A steel bracket carries the stern drive, and it needs a seat on the boat's 5 mm aluminium transom. The transom must not be pierced there, as the seat is partly at the waterline.

Take the seat's centre as datum; it lies on the boat's centreline, 640 above the keel. The bracket's foot is 290 wide, 480 high and 12 thick. It has six 11 mm holes at 118 either side, at heights −200, 0 and +200, for M10 × 25 screws. Full thrust astern pulls the worst screws with about 4 kN each.

A hose opening begins 200 to the left, at height +160. The drive must come off for repair. One per boat, ten a year, in fresh or brackish water.

Through-bolts would pierce the transom, so the threads go into a thick plate welded to its outside. It is laser-cut from 5052-H32 to suit the weld, then drilled and tapped M10 at the bracket's six positions.

The screws reach 25 − 12 = 13 mm past the foot. A 15 mm plate holds all of that thread and leaves 2 mm before the transom. At 4 kN, half of the thread's cylinder, π × 10 × 13 / 2 = 204 mm², shears at 20 MPa.

The pad is 310 × 480, so it supports the foot over its full height and stands out 10 mm at each side. Its left edge is 155 from the centre, 45 short of the hose opening. The corners have a 15 mm radius, so the weld can run round without stopping.

The part in build123d (millimetres):

```python
"""Transom pad."""

from build123d import *

PAD = 15
STERN_FOOT = (290, 480)
STERN_SCREWS = (236, 200)


class Holes(BaseSketchObject):
    """Round holes of one size in a sketch."""

    def __init__(self, diameter, *places):
        super().__init__(Compound([Pos(*place) * Face(Wire.make_circle(diameter / 2)) for place in places]), mode=Mode.SUBTRACT)


STERN_BOLTS = [(side * STERN_SCREWS[0] / 2, row * STERN_SCREWS[1]) for side in (-1, 1) for row in (-1, 0, 1)]

with BuildPart() as pad:
    with BuildSketch():
        RectangleRounded(STERN_FOOT[0] + 20, STERN_FOOT[1], 15)
        Holes(10, *STERN_BOLTS)
    extrude(amount=PAD)

result = pad.part
```
